A 16 mm carbon tube carries the tail end of a drone's body, with a lift rotor on it. Two of these parts, 29 mm apart along the tube, hold its front end between plywood side frames. That makes 200 a year.

Take the tube's axis as datum, x across and z up. The frames' inner faces are at x ±35. Each frame is 3 mm thick and has an upright slot, 16.2 x 3.2 mm, centred 1 mm below the axis.

The rotor pushes up with 39 N, 268 mm behind the front one of the pair. If the tube got no help from the body's skin, the rear one would see 39 x 268 / 29 = 360 N, across the tube. Stay between z -26 and 20.

Load comes in at the tube and leaves at the two slots, all in one plane, so a flat piece of 3 mm laser-cut birch plywood does it. It glues well to both carbon and frame.

It is 70 mm wide and 30 mm high, with a 16 mm tab at each end for the slots. The hole is 16.2 mm, which leaves 0.1 mm of glue all round.

At 360 N the tube presses on the wood with 360 / (16 x 3) = 7.5 MPa. As a beam over 70 mm the ring bends with 6.3 N m. What remains above and below the hole has about 345 mm³, so 18 MPa, which birch plywood carries with room to spare. A ring only 20 mm high would keep less than 2 mm on each side of the hole.

Two 12 mm holes sit 22 mm either side of the tube.

The part in OpenSCAD (millimetres):

```openscad
// Tube ring. Holds the stern tube, drawn in (x, z). Here z counts from the ground, so the tube's axis lies at z 178.

$fn = 96;

FIT = 0.1;  // glue line or sliding play, a side
TUBE_D = 16;
TUBE_Z = 178;
PLY = 3;
FRAME_X = 35;
TAB = 16;
RING_Z = [162, 192];

module outline() {
    translate([0, (RING_Z[0] + RING_Z[1]) / 2]) {
        offset(r = 3) offset(delta = -3)
            square([2 * FRAME_X, RING_Z[1] - RING_Z[0]], center = true);
        square([2 * (FRAME_X + PLY), TAB], center = true);
    }
}

linear_extrude(height = PLY)
    difference() {
        outline();
        translate([0, TUBE_Z]) {
            circle(r = TUBE_D / 2 + FIT);
            for (x = [22, -22])
                translate([x, 0]) circle(r = 6);
        }
    }
```
